This end piece carries a stepping motor's front bearing and bolts the motor to a machine. Depths run back from the mounting face, angles from the middle of one flange side, anticlockwise seen from the front.

- Machine: pilot 73.03 × 1.6 mm, seating on sharp-edged bores; four 5.5 mm holes on a 69.6 mm square.
- Steel sleeve: bore 80, outside 85.7, starts at depth 9.6.
- Bearing: 32 × 10, front at depth 1.5, with a 0.2 mm shim behind it. Hold its outer ring against 270 N forward, 170 N rearward and 174 N across.
- A pressing tube, under 16 mm across, must reach the inner ring from the front.
- Four #6-32 screws from behind: radius 36.5, at −30° and every 90°, tips at depth 5.4.
- Dowel 2.5 mm: radius 37.4, −75°, end at depth 5.6.
- Eight coil ends, 22.5° to either side of each screw: radii 26 to 34.5, 17.2 mm wide, from depth 8.6 back.
- Rotor: 46 mm across, turns from depth 16.5 back.
- 10,000 a year.

Thin walls, bosses and 10,000 a year point to die-cast A380, turned where it fits something. The bearing seat and the 79.98 mm spigot are turned true to each other.

The seat's floor takes forward thrust. A circlip in a 33.7 mm groove takes it rearward, so the hub is 38 mm across, which leaves just over 2 mm of wall behind the groove. The 16 mm centre hole admits the pressing tube.

The floor is 2.4 mm thick outside the pilot. Eight ribs, 4.5 mm high, tie the hub to the rim and stay 1.7 mm clear of the coil ends. Screw and dowel bosses rise to the spigot's end, which gives the screws 7.2 mm of thread, about two diameters.

The pilot's root is undercut 0.15 mm, so the face seats on a sharp-edged bore. The ears are 4.8 mm thick, and their cut corners leave 1.8 mm outside the holes.

The model, in CadQuery:

```python
"""Front bell. z = 0 is the mounting face and the motor lies toward -Z, so a depth is a negative z. Angles run from +X toward +Y."""

import math
import cadquery as cq

BODY_D = 85.7
FRONT_L = 9.6
BELL_SEAM = 0.2  # chamfer on the rim's edge, at the steel sleeve
FLANGE = 82.6
EAR_T = 4.8
EAR_CUT = 6.5
EAR_EDGE_R = 0.5
PILOT_D = 73.03  # NEMA 34, 2.875 in
PILOT_H, PILOT_EDGE = 1.6, 0.3
PILOT_UNDERCUT, PILOT_UNDERCUT_L, PILOT_ROOT_R = 0.15, 0.45, 0.1  # the face seats on a bore with a sharp edge
MOUNT_PITCH = 69.6
MOUNT_HOLE = 5.5
DRAFT_OUT = 1
DRAFT_IN = 2.5
STOCK = 0.5  # on cast faces that are turned
CAST_R, RIB_R = 1, 0.8  # cast inside corners
LEAD_IN = 0.5
TOOL_R, SEAT_R = 0.4, 0.2  # turned and bored inside corners
SPIGOT_L = 3
SPIGOT_WALL = 1.6
SPIGOT_PLAY = 0.02
FRONT_FLOOR = 2.4  # inner face, behind the mounting face
HUB_D = 38
RELIEF_D, RELIEF_H = 25, 0.6  # clears the inner ring
FRONT_HOLE = 16  # passes the tube that backs the inner ring while the shaft is pressed in
RIB_T = 2.4
FRONT_RIBS, FRONT_RIB_H = 8, 4.5
BOSS_D = 7
TIE_D = 3.5
TIES, TIE_R = 4, 36.5
TIE_ANGLE = -30  # from +X
TIE_TAP_DRILL, TIE_THREAD_L, TIE_DRILL_L = 2.7, 8.8, 10.2
DOWEL_R, DOWEL_ANGLE = 37.4, -75  # from +X
DOWEL_BOSS_D = 5.5
DOWEL_REAM, DOWEL_REAM_L, DOWEL_DRILL, DOWEL_DRILL_L = 2.48, 7.5, 2.3, 8.2
DRILL_POINT = 140
TAP_CHAMFER = 0.2
BEARING_W = 10
SEAT_D = 32.01  # H7
FRONT_SEAT = 1.5  # floor of the front seat, behind the mounting face
CLIP_T = 1.2
CLIP_GROOVE_D, CLIP_GROOVE_W, CLIP_EDGE = 33.7, 1.3, 2.6
SHIM_T = 0.2
FRONT_BORE = 80  # of the steel sleeve
BODY_R = BODY_D / 2
FRONT_SPIGOT_D = FRONT_BORE - SPIGOT_PLAY
FRONT_BEARING_Z = -FRONT_SEAT - BEARING_W
CLIP_Z = FRONT_BEARING_Z - SHIM_T - CLIP_T
FRONT_SPIGOT_Z = -FRONT_L - SPIGOT_L
FRONT_HUB_Z = CLIP_Z - CLIP_EDGE


def lean(height, angle):
    """How far a face at this angle moves sideways over this height."""
    return abs(height) * math.tan(math.radians(angle))


def polar(r, angle):
    return r * math.cos(math.radians(angle)), r * math.sin(math.radians(angle))


def outline(points):
    """A sketch through (x, y) or (x, y, corner radius)."""
    sketch = cq.Sketch().polygon([p[:2] for p in points + points[:1]])
    for x, y, r in (p for p in points if len(p) == 3):
        sketch = sketch.vertices(cq.selectors.NearestToPointSelector((x, y, 0))).fillet(r).reset()
    return sketch


def revolved(points):
    """A solid about Z from its half section, (r, z) or (r, z, corner radius)."""
    return cq.Workplane("XZ").placeSketch(outline(points)).revolve(360, (0, 0), (0, 1))


def tapped_hole(d, tap_drill, thread_l, drill_l):
    """A blind tapped hole that runs from z = 0 down."""
    point = lean(tap_drill / 2, 90 - DRILL_POINT / 2)
    return revolved([(0, 0), (d / 2 + TAP_CHAMFER, 0), (d / 2, -TAP_CHAMFER), (d / 2, -thread_l), (tap_drill / 2, -thread_l), (tap_drill / 2, -drill_l), (0, -drill_l - point)])


def dowel_hole():
    """A blind reamed hole, stepped like a tapped one."""
    return tapped_hole(DOWEL_REAM, DOWEL_DRILL, DOWEL_REAM_L, DOWEL_DRILL_L)


def boss(d, height):
    """A drafted boss that stands on z = 0, d across at its top."""
    foot = d / 2 + lean(height, DRAFT_IN)
    return revolved([(0, -CAST_R), (foot + CAST_R, -CAST_R), (foot + CAST_R, 0), (foot, 0, RIB_R), (d / 2, height), (0, height)])


def rib(inner, outer, height, thickness=RIB_T):
    """A drafted rib along X that stands on z = 0."""
    foot = thickness / 2 + lean(height, DRAFT_IN)
    side = [(foot + CAST_R, -CAST_R), (foot + CAST_R, 0), (foot, 0, RIB_R), (thickness / 2, height, CAST_R)]
    section = outline(side + [(-p[0], *p[1:]) for p in reversed(side)])
    return cq.Workplane("YZ", origin=(inner, 0, 0)).placeSketch(section).extrude(outer - inner)


def facing_motor(z):
    """A workplane at this height that looks toward -Z, so its angles run the other way."""
    return cq.Workplane(cq.Plane(origin=(0, 0, z), xDir=(1, 0, 0), normal=(0, 0, -1)))


def front_bell_casting():
    """The front bell as it leaves the die, which parts at z = STOCK."""
    wall = FRONT_SPIGOT_D / 2 - SPIGOT_WALL
    spigot, pilot, core = FRONT_SPIGOT_D / 2 + STOCK, PILOT_D / 2 + STOCK, SEAT_D / 2 - STOCK
    shoulder, seat = -FRONT_L - STOCK, -FRONT_SEAT - STOCK
    rim = lambda z: BODY_R + z * math.tan(math.radians(DRAFT_OUT))
    side = FLANGE + 2 * lean(STOCK, DRAFT_OUT)
    flange = cq.Sketch().rect(side, side).vertices().chamfer(EAR_CUT).reset().vertices().fillet(2 * EAR_EDGE_R).reset()
    bell = (
        cq.Workplane("XY", origin=(0, 0, STOCK))
        .placeSketch(flange)
        .extrude(-EAR_T - STOCK, taper=DRAFT_OUT)
        .faces("<Z")
        .edges()
        .fillet(EAR_EDGE_R)
    )
    # the ears blend into the body
    flat = FLANGE - 2 * lean(EAR_T, DRAFT_OUT) - 2 * lean(EAR_EDGE_R, 45 - DRAFT_OUT / 2)
    behind = cq.Workplane("XY", origin=(0, 0, -EAR_T)).rect(flat, flat).extrude(-2 * CAST_R, taper=45)
    root = rim(-EAR_T)
    bell = bell.union(behind.intersect(revolved([(0, 0), (root + 2 * CAST_R, 0), (root + 2 * CAST_R, -EAR_T), (root, -EAR_T, RIB_R),
                                                 (rim(-FRONT_L), -FRONT_L), (0, -FRONT_L)])))
    bell = bell.union(revolved([(0, STOCK), (rim(STOCK), STOCK), (rim(shoulder), shoulder), (spigot + lean(SPIGOT_L, DRAFT_OUT), shoulder),
                                (spigot, FRONT_SPIGOT_Z), (0, FRONT_SPIGOT_Z)]))
    bell = bell.union(revolved([(0, STOCK), (pilot + lean(PILOT_H, DRAFT_IN), STOCK), (pilot, PILOT_H + STOCK), (0, PILOT_H + STOCK)]))
    # room for the coil ends, round the bearing hub
    bell = bell.cut(revolved([(0, FRONT_SPIGOT_Z), (wall, FRONT_SPIGOT_Z), (wall - lean(FRONT_SPIGOT_Z + FRONT_FLOOR, DRAFT_IN), -FRONT_FLOOR, CAST_R),
                              (0, -FRONT_FLOOR)]))
    foot = HUB_D / 2 + lean(FRONT_HUB_Z + FRONT_FLOOR, DRAFT_IN)
    bell = bell.union(revolved([(0, FRONT_HUB_Z), (HUB_D / 2, FRONT_HUB_Z, LEAD_IN), (foot, -FRONT_FLOOR, CAST_R), (foot + 2 * CAST_R, -FRONT_FLOOR),
                                (foot + 2 * CAST_R, 0), (0, 0)]))
    bell = bell.cut(revolved([(0, RELIEF_H - FRONT_SEAT), (RELIEF_D / 2 - CAST_R, RELIEF_H - FRONT_SEAT), (RELIEF_D / 2, seat),
                              (core - lean(FRONT_HUB_Z - seat, DRAFT_IN) / 2, seat, CAST_R), (core + lean(FRONT_HUB_Z - seat, DRAFT_IN) / 2, FRONT_HUB_Z),
                              (0, FRONT_HUB_Z)]))
    floor = facing_motor(-FRONT_FLOOR)
    boss_h = -FRONT_SPIGOT_Z - FRONT_FLOOR
    return (
        bell.union(floor.polarArray(0, -TIE_ANGLE, 360, FRONT_RIBS).eachpoint(rib(HUB_D / 2 - CAST_R, wall, FRONT_RIB_H), True))
        .union(floor.polarArray(TIE_R, -TIE_ANGLE, 360, TIES).eachpoint(boss(BOSS_D, boss_h), True))
        .union(floor.pushPoints([polar(DOWEL_R, -DOWEL_ANGLE)]).eachpoint(boss(DOWEL_BOSS_D, boss_h), True))
    )


spigot, pilot, seat, far = FRONT_SPIGOT_D / 2, PILOT_D / 2, SEAT_D / 2, BODY_D
rim = BODY_R - lean(FRONT_L, DRAFT_OUT)
bell = front_bell_casting()
# mounting face, and the pilot with its undercut
bell = bell.cut(revolved([(far, 0), (far, 2 * PILOT_H), (0, 2 * PILOT_H), (0, PILOT_H), (pilot - PILOT_EDGE, PILOT_H), (pilot, PILOT_H - PILOT_EDGE),
                          (pilot, PILOT_UNDERCUT_L), (pilot - PILOT_UNDERCUT, PILOT_UNDERCUT_L / 2), (pilot - PILOT_UNDERCUT, 0, PILOT_ROOT_R)]))
# spigot and shoulder for the sleeve
bell = bell.cut(revolved([(spigot - 2 * LEAD_IN, FRONT_SPIGOT_Z - LEAD_IN), (spigot, FRONT_SPIGOT_Z + LEAD_IN), (spigot, -FRONT_L, TOOL_R),
                          (rim - BELL_SEAM, -FRONT_L), (rim + BELL_SEAM, -FRONT_L + 2 * BELL_SEAM), (rim + BELL_SEAM, FRONT_SPIGOT_Z - LEAD_IN)]))
# bearing seat and circlip groove
bell = bell.cut(revolved([(0, FRONT_HUB_Z), (seat + LEAD_IN, FRONT_HUB_Z), (seat, FRONT_HUB_Z + LEAD_IN), (seat, -FRONT_SEAT, SEAT_R), (0, -FRONT_SEAT)]))
bell = bell.cut(cq.Workplane("XY", origin=(0, 0, CLIP_Z)).circle(CLIP_GROOVE_D / 2).extrude(CLIP_GROOVE_W))
bell = bell.cut(cq.Workplane("XY").circle(FRONT_HOLE / 2).extrude(far, both=True))
bell = bell.cut(cq.Workplane("XY").rarray(MOUNT_PITCH, MOUNT_PITCH, 2, 2).circle(MOUNT_HOLE / 2).extrude(far, both=True))
spigot_end = facing_motor(FRONT_SPIGOT_Z)
bell = bell.cut(spigot_end.polarArray(TIE_R, -TIE_ANGLE, 360, TIES).eachpoint(tapped_hole(TIE_D, TIE_TAP_DRILL, TIE_THREAD_L, TIE_DRILL_L), True))
bell = bell.cut(spigot_end.pushPoints([polar(DOWEL_R, -DOWEL_ANGLE)]).eachpoint(dowel_hole(), True))

result = bell
```
